The right leg of a dancing toy swings outward from the hip and carries a boot. Depths run backward from the shoulder at the foot of the hip's post.

- The ABS post is 7 mm thick, slightly tapered, with 17 mm free between shoulder and guard.
- The drive is a PA6 plate, 3.2 to 5 mm deep, with a level slot 3.2 mm wide. The slot moves from 3.5 mm above the hip's axis to 3.5 below, and is reached 20.7 mm toward the toy's middle. The leg must swing 19 degrees.
- The leg leaves the body through a slot from 12 to 17.6 mm deep.
- The boot's bearings are 3.8 mm bores, 43.2 mm below the hip and centred 14.8 mm deep, in a pocket 11.6 mm long with 4.7 mm between its cheeks.
- It carries 1.8 N. A child may force it 22 degrees outward while the drive stands still; it must spring back.
- 200,000 a year.

The drive can't yield when a child pulls the leg, so the leg must. Its lever is a spring: a bow 2.4 mm thick and 9 mm deep that curls round the hub before it runs to the drive's pin. Forced 22 degrees, the pin is about 8 mm out of place. At an estimated 1.6 N/mm that is 13 N, and the bow sees 13 x 28.9 / 8.64 = 43 MPa. Acetal springs back from that, and also slides well on the post. A straight lever would be too short to bend so far.

The hub is 16.6 mm long, which keeps the leg from wobbling, with 0.4 mm of end play. The bar is 9 by 4 mm, recessed 1.2 mm from both faces between diagonal ribs, which saves weight and cools evenly. Two 3.6 mm trunnions, 11.2 mm over their ends, carry the boot. One injection mould forms it all.

CAD program (build123d, mm):

```python
"""Right leg. The hip's axis is x = z = 0; z points up, y backward, and the toy's left is +x.
The shoulder at the foot of the post, from which the brief counts depths, lies at y = -12."""

import functools
import math
from build123d import *

X, Y, Z = Vector(1, 0, 0), Vector(0, 1, 0), Vector(0, 0, 1)
FRONT = -1
BACK = 1
PLAY = 0.2
LEAD = 0.3
LEG_X, HIP_Z, ANKLE_Z, LEG_Y, LEG_WIDTH, LEG_THICK = 23.5, 90, 46.8, 2.8, 9, 4
TRUNNION_D = 3.6
TRUNNION_REACH = 5.6
PLATE_Y = -12.4
LEG_THROW = 3.5
LEG_LEVER = 21
LEVER_PIN = 3
YOKE_Y = -7
YOKE_T = 1.8
HIP_POST = 7
HIP_HUB = 10
HIP_HUB_Y = -11.8
HIP_COLLAR_Y = 12
BOW_R, BOW_T, BOW_HALF, BOW_ROOT = 8.2, 2.4, 4.5, -65  # the leg's sprung lever: radius, thickness, half depth, angle at which it leaves the hub
LEG_PIN = (LEG_X - math.sqrt(LEG_LEVER**2 - LEG_THROW**2), HIP_Z + LEG_THROW)
LEG_BACK = LEG_Y + LEG_THICK / 2


def both(half):
    """An outline from its left half."""
    return [*half, *((-x, *rest) for x, *rest in reversed(half))]


def outline(corners):
    face = Face(Wire.make_polygon([corner[:2] for corner in corners]))
    for u, v, *radius in corners:
        if radius:
            face = face.fillet_2d(radius[0], [face.vertices().sort_by_distance((u, v, 0))[0]])
    return face if face.normal_at().Z > 0 else -face


def oblong(u, v, wide, high, radius=0):
    return outline([(u + a * wide / 2, v + b * high / 2, radius)[: 3 if radius else 2] for a, b in ((-1, -1), (1, -1), (1, 1), (-1, 1))])


def slot(u, v, length, width, turn=0):
    with BuildSketch() as sketch:
        with Locations((u, v)):
            SlotOverall(length, width, rotation=turn)
    return sketch.face()


def prism(face, axis, start, end, draft=0):
    """The face drawn along X (as y, z), Y (as x, z) or Z from start to end; it narrows by the draft."""
    base = (Plane.YZ if axis == X else Plane.XZ if axis == Y else Plane.XY).location * face
    base = base.translate(axis * start)
    if not draft:
        return Solid.extrude(base, axis * (end - start))
    return Solid.extrude_taper(base if base.normal_at().dot(axis) * (end - start) > 0 else -base, axis * (end - start), draft)


def rod(start, end, d, draft=0, lead=0):
    """A round pin, d across at its start; it widens toward its end by the draft, and has a chamfer of lead there."""
    way = Vector(end) - Vector(start)
    plane = Plane(start, z_dir=way)
    if lead:
        tip = d / 2 + way.length * math.tan(math.radians(draft))
        return plane.location * turned([(0, 0), (d / 2, 0), (tip, way.length - lead), (tip - lead, way.length), (0, way.length)])
    if not draft:
        return Solid.make_cylinder(d / 2, way.length, plane)
    return Solid.make_cone(d / 2, d / 2 + way.length * math.tan(math.radians(draft)), way.length, plane)


def rod_y(spot, start, end, d, draft=0, lead=0):
    return rod((spot[0], start, spot[1]), (spot[0], end, spot[1]), d, draft, lead)


def turned(corners):
    """A solid of revolution about Z from (radius, z) corners."""
    return Solid.revolve(Plane.XZ.location * outline(corners), 360, Axis.Z)


def hip_bow(pin):
    """The leg's lever, which curls round the hub and runs on to its pin in the yoke.
    It is a spring of 1.6 N/mm: a leg that is forced goes to its stop with 13 N on the pin and 43 MPa in the bow, and comes back."""
    reach = math.hypot(*pin)
    leaves = math.degrees(math.atan2(pin[1], pin[0]) - math.acos(BOW_R / reach))
    rim = [(BOW_T / 2 - 0.05, -BOW_HALF), (BOW_T / 2, LEG_Y - LEG_THICK / 2), (BOW_T / 2 - 0.04, BOW_HALF)]
    section = (Pos(BOW_R, 0) * outline(both(rim))).rotate(Axis.Y, -leaves)
    with BuildPart() as bow:
        revolve(section, Axis.Y, leaves - BOW_ROOT)
        extrude(section, math.sqrt(reach**2 - BOW_R**2) + 1, Z.rotate(Axis.Y, -leaves))
    return bow.part


def hip_post(by=0.0):
    return rod_y((0, 0), PLATE_Y, HIP_COLLAR_Y + 1, HIP_POST + by, -0.6)


@functools.cache
def make_left_leg():
    """Around the hip's axis: a lattice bar down to the ankle's trunnions, a long hub, and the sprung lever."""
    length, front = HIP_Z - ANKLE_Z, LEG_Y - LEG_THICK / 2
    pin, spoke = (LEG_PIN[0] - LEG_X, LEG_THROW), Rot(0, 0, BOW_ROOT) * oblong(BOW_R - 1.3, 0.2, 5.4, BOW_T + 0.6, 0.8)
    with BuildPart() as leg:
        add(prism(slot(0, -length / 2, length + LEG_WIDTH, LEG_WIDTH, 90), Y, front, LEG_BACK, 0.5))
        with BuildSketch() as lattice:
            with Locations((0, -length / 2 - 3.5)):
                Rectangle(LEG_WIDTH - 3, length - 13)
            for k in range(3):
                with Locations((0, -length + 3 + (k + 0.5) * (length - 8) / 3)):
                    Rectangle(1.2, 16, rotation=27 if k % 2 else -27, mode=Mode.SUBTRACT)
        add([prism(face, Y, y, y + way * 1.2) for face in lattice.sketch.faces() if face.area > 2 for y, way in ((front, 1), (LEG_BACK, -1))], mode=Mode.SUBTRACT)
        add([rod_y((0, 0), front, y, HIP_HUB, -0.5) for y in (HIP_HUB_Y, LEG_BACK)])
        add([hip_bow(pin), *(prism(spoke, Y, front, y, 0.5) for y in (-BOW_HALF, BOW_HALF))])
        add([rod_y(pin, front, YOKE_Y + 0.4, LEVER_PIN + 1, -0.5), rod_y(pin, YOKE_Y + 1, YOKE_Y - YOKE_T - 0.8, LEVER_PIN, lead=LEAD)])
        add([rod_y((0, -length), LEG_Y, LEG_Y + way * TRUNNION_REACH, TRUNNION_D, lead=LEAD) for way in (FRONT, BACK)])
        add([hip_post(PLAY), rod_y((0, 0), HIP_HUB_Y + LEAD + 0.1, HIP_HUB_Y - 0.1, HIP_POST, 45)], mode=Mode.SUBTRACT)
    return leg.part


part = make_left_leg()
plane = Plane.YZ

with BuildPart() as twin:
    add(part)
    mirror(about=plane, mode=Mode.REPLACE)

result = twin.part
```
